Design the body of an air-cooled sink that takes 428 W from two copper plates; 300 a year. A pack of folded fins is glued under it: 128.4 mm wide, 51 high and 310 long, with air flowing along y.

Datum: centre of the top face, x across, y along.

- Copper plates, 80 x 127, centred at y ±69.5. Each has M4 screws at x ±35.2 and 42 mm either side of its centre, reaching 8.6 mm in.
- Thermal switches: M3 at x 52.8, y 43.5, 67.5, -95.5 and -71.5.
- Air hood: M3 at x ±52.8, y ±149.
- Case floor: M4 from below, x ±69, y ±130.
- The fins' upper folds leave gaps at x ±35.2 and ±52.8. Drill through only there.

Side walls stand at x -75.5 and +78.5. Keep it within 75 mm in height.

Fins this fine come as a separate pack, so the body only has to spread heat, hold threads and close the air channel. An inverted channel in 6063-T6 does all three. It is sawn from profile at 310 mm, then milled flat on top, drilled and tapped.

The base is 10 mm thick. Under the plates, 428 W over 203 cm² drops only about 1 K through it, and the plates' screws end inside the metal. The threads go right through, which is quicker to tap than blind holes, and they come out between the folds.

The inside is 130 mm wide and 52 mm deep, which leaves 0.8 mm each side of the pack for fitting and 1 mm below it. The walls are 8 mm thick so that they can take the M4 floor screws with 2 mm of metal either side. Those threads are 10 mm deep in 12 mm holes. Overall it is 146 x 62 mm.

The model, in OpenSCAD:

```openscad
// Heat sink.

$fn = 96;
eps = 0.01;

T = 1.5;
LIP = 16;
INSET = 10;
M4_PITCH = 0.7;
SINK_W = 146;
SINK_L = 310;
SINK_H = 62;
SINK_BASE = 10;
SINK_WALL = 8;
SINK_FILLET = 0.8;
FIN_PITCH = 4.4;
SINK_FOOT_PITCH = 260;
TAP_DEPTH = 10;
PILOT_DEPTH = 12;
BLOCK_PITCH = 139;
THERMAL_X = 12 * FIN_PITCH;  // threads run out between the fin pack's crests
THERMAL_HOLES = 24;
SPREADER_HOLES = [16 * FIN_PITCH, 84];
FET_Y = -14;
HOOD_L = SINK_L - 2 * (LIP - T);
HOOD_SCREW_PITCH = 24 * FIN_PITCH;

function corners(at, dx, dy) =
    [for (i = [-1, 1], j = [-1, 1]) at + [i * dx / 2, j * dy / 2]];

function pair(at, dx, dy) =
    [for (i = [-1, 1]) at + [i * dx / 2, i * dy / 2]];

SINK_BLOCKS = [for (k = [-1, 1]) [0, k * BLOCK_PITCH / 2]];
SINK_THERMALS = [for (at = SINK_BLOCKS) at + [THERMAL_X, FET_Y]];
SINK_FEET = corners([0, 0], SINK_W - SINK_WALL, SINK_FOOT_PITCH);
HOOD_HOLES = corners([0, 0], HOOD_SCREW_PITCH, HOOD_L + 2 * (INSET - T));

// Holes down from z = 0, open at the top
module holes(places, d, depth) {
    for (at = places)
        translate([at[0], at[1], -depth])
            cylinder(d = d, h = depth + eps);
}

module profile() {
    // Rounds the inner and outer corners alike
    offset(r = SINK_FILLET)
        offset(r = -2 * SINK_FILLET)
            offset(delta = SINK_FILLET)
                difference() {
                    translate([-SINK_W / 2, -SINK_H])
                        square([SINK_W, SINK_H]);
                    translate([-SINK_W / 2 + SINK_WALL, -SINK_BASE - SINK_H])
                        square([SINK_W - 2 * SINK_WALL, SINK_H]);
                }
}

module sink() {
    difference() {
        rotate([90, 0, 0])
            linear_extrude(height = SINK_L, center = true)
                profile();

        // Threads through the base
        for (at = SINK_BLOCKS)
            holes(corners(at, SPREADER_HOLES[0], SPREADER_HOLES[1]), 4, SINK_BASE + eps);
        for (at = SINK_THERMALS)
            holes(pair(at, 0, THERMAL_HOLES), 3, SINK_BASE + eps);
        holes(HOOD_HOLES, 3, SINK_BASE + eps);

        // Threads up into the feet of the walls
        rotate([180, 0, 0])
            translate([0, 0, SINK_H]) {
                holes(SINK_FEET, 4, TAP_DEPTH);
                holes(SINK_FEET, 4 - M4_PITCH, PILOT_DEPTH);
            }
    }
}

sink();
```
